An operator stands with his back to a steel column, his right arm in a sensing sleeve. His left hand must find an emergency stop without looking. I need the rail that holds it.

From the column's axis, the stop's centre is 200 mm to his left and 300 mm forward. The rail must come round his left hip, with no corner to catch him. The column is 76.2 mm outside with a 3.2 mm wall, and has a 24.5 mm hole on its left side, 950 mm above the floor. The stop sits on a steel plate, 68 × 68 mm, that lies on top of the rail. A 3 mm lead is tied along it.

He may lean on the stop with 200 N. Two a year, painted, for indoor use.

One bent tube does the whole job: out to the left, round, and forward. A welded corner would be a joint at the hip, just where he brushes past.

The tube is 24 mm, to enter the column's hole, with a 2.5 mm wall in S235, so that it welds to column and plate. It starts 28 mm from the axis, about 7 mm inside the column's bore. The bend has a 72 mm centreline radius, three diameters, and leaves a straight leg on each side for the ties.

The worst section is at the column. There 200 N bends with 200 × 162 mm = 32 N·m and twists with 200 × 300 mm = 60 N·m. That is 39 MPa and 36 MPa, or 74 MPa combined, against a yield of 235. The stop sinks about 3 mm.

The forward leg ends 334 mm out, level with the plate's front edge, so the plate is supported along its whole length.

CAD program (CadQuery, mm):

```python
"""Button rail. From the column's axis. It is welded in a hole of the column."""

import math

import cadquery as cq

RAIL_LEFT = 200
RAIL_FORWARD = 300
RAIL_D = 24
RAIL_WALL = 2.5
RAIL_BEND = 72
RAIL_START = 28
BUTTON_BOX = (68, 27, 53)
RAIL_END = RAIL_FORWARD + BUTTON_BOX[0] / 2

bend_mid = (
    RAIL_LEFT - RAIL_BEND + RAIL_BEND * math.sin(math.radians(45)),
    -RAIL_BEND + RAIL_BEND * math.cos(math.radians(45)),
)
path = (
    cq.Workplane("XY")
    .moveTo(RAIL_START, 0)
    .lineTo(RAIL_LEFT - RAIL_BEND, 0)
    .threePointArc(bend_mid, (RAIL_LEFT, -RAIL_BEND))
    .lineTo(RAIL_LEFT, -RAIL_END)
)

rail = (
    cq.Workplane("YZ", origin=(RAIL_START, 0, 0))
    .circle(RAIL_D / 2)
    .circle(RAIL_D / 2 - RAIL_WALL)
    .sweep(path)
)

result = rail
```
